Hold a small gearmotor behind the air manifold of a seeding drone, so that motor and coupling come off toward the rear as a unit.

Datum: centre of the motor's front face; x along its shaft, y to the rear, z up; mm.

- Motor: 28 diameter, 64 long behind the face. A 10 mm pilot stands 2 proud. Two M3 threads at z = ±10.
- Coupling: 25 diameter, starts at x = 7. It accepts 0.4 of offset.
- Manifold: a flat seat at y = -38, in a recess 2 deep that runs from x = -20.15 to 4.15 and z = -24.15 to 24.15. It takes 2.9 mm thread-forming screws at x = -9, z = ±19, driven from the rear.

Peak torque is 3 N·m, either way. The motor weighs 172 g. Damp and dusty. 100 a year.

Only 7 mm separates motor and coupling. I make the upright 4 mm thick; an M3 button head adds 1.65 mm, and 1.35 mm stays free.

The upright is 30 mm wide, with a round top about the shaft. Its 10.2 mm hole fits the motor's pilot, which centres the shaft: 0.1 mm of play here and 0.15 mm in the foot's recess make 0.25 mm, and the coupling allows 0.4 mm. But powder printing can miss the 38 mm from seat to shaft by 0.3 mm, square to the recess's play, and √(0.3² + 0.15²) + 0.1 = 0.44 mm is too much. So that height is measured on every bracket, and only 38 ± 0.2 mm passes, which keeps the offset to 0.35 mm. Two clearance holes take the motor's screws.

The foot turns back beside the motor. At 24 x 48 mm it fills the recess but for 0.15 mm on each side, so the recess locates it and resists sliding. It is 4 mm thick. Its screws stand 19 mm from the centre line, outside the 14 mm radius of the motor, so a driver reaches them from the rear with the motor in place. Over their 38 mm spacing, 3 N·m pulls with about 79 N.

A 3 mm gusset braces the corner and stops 2 mm short of the motor. One hundred a year suit powder-printed PA12, with no tool to pay for.

The model, in build123d:

```python
"""Motor bracket. Origin on the gearmotor's face. With the driven shaft slid out of the coupling's far end, bracket, motor and coupling come off aft as one."""

from build123d import *

CLEAR = {3: 3.4, 4: 4.5, 5: 5.5, 6: 6.6}
TAPPING_CLEAR = 3.2
GEARMOTOR_D = 28
GEARMOTOR_SCREW_Z = 10
LUG_T = 4
MOTOR_FOOT, MOTOR_FOOT_Y, MOTOR_FOOT_SCREW = (24, 48), -38, (-9, 19)  # the foot is screwed to the manifold from behind


def rod(d, start, end, mode=Mode.ADD):
    """A cylinder between two points."""
    way = Vector(end) - Vector(start)
    add(Solid.make_cylinder(d / 2, way.length, Plane(start, z_dir=way)), mode=mode)


def bore(d, start, end):
    rod(d, start, end, Mode.SUBTRACT)


def block(x, y, z, mode=Mode.ADD):
    """A box between two values of x, of y and of z."""
    add(Solid.make_box(abs(x[1] - x[0]), abs(y[1] - y[0]), abs(z[1] - z[0]), Plane((min(x), min(y), min(z)))), mode=mode)


def both(half):
    return -half, half


def outline(points, plane=Plane.XY, radius=0):
    """A sketch through these corners."""
    with BuildSketch() as sketch:
        with BuildLine():
            Polyline(*points, close=True)
        make_face()
        if radius:
            fillet(sketch.vertices(), radius)
    return plane * sketch.sketch


heel, sole = LUG_T - MOTOR_FOOT[0], MOTOR_FOOT_Y + LUG_T
with BuildPart() as bracket:
    rod(GEARMOTOR_D + 2, (0, 0, 0), (LUG_T, 0, 0))
    block((0, LUG_T), (MOTOR_FOOT_Y, 0), both(GEARMOTOR_D / 2 + 1))
    block((heel, LUG_T), (MOTOR_FOOT_Y, sole), both(MOTOR_FOOT[1] / 2))
    extrude(outline([(heel, sole), (0, sole), (0, -GEARMOTOR_D / 2 - 2)]), 1.5, both=True)  # gusset
    bore(10.2, (0, 0, 0), (LUG_T, 0, 0))
    for side in (-1, 1):
        bore(CLEAR[3], (0, 0, side * GEARMOTOR_SCREW_Z), (LUG_T, 0, side * GEARMOTOR_SCREW_Z))
        bore(TAPPING_CLEAR, *[(MOTOR_FOOT_SCREW[0], y, side * MOTOR_FOOT_SCREW[1]) for y in (MOTOR_FOOT_Y, sole)])

result = bracket.part
```
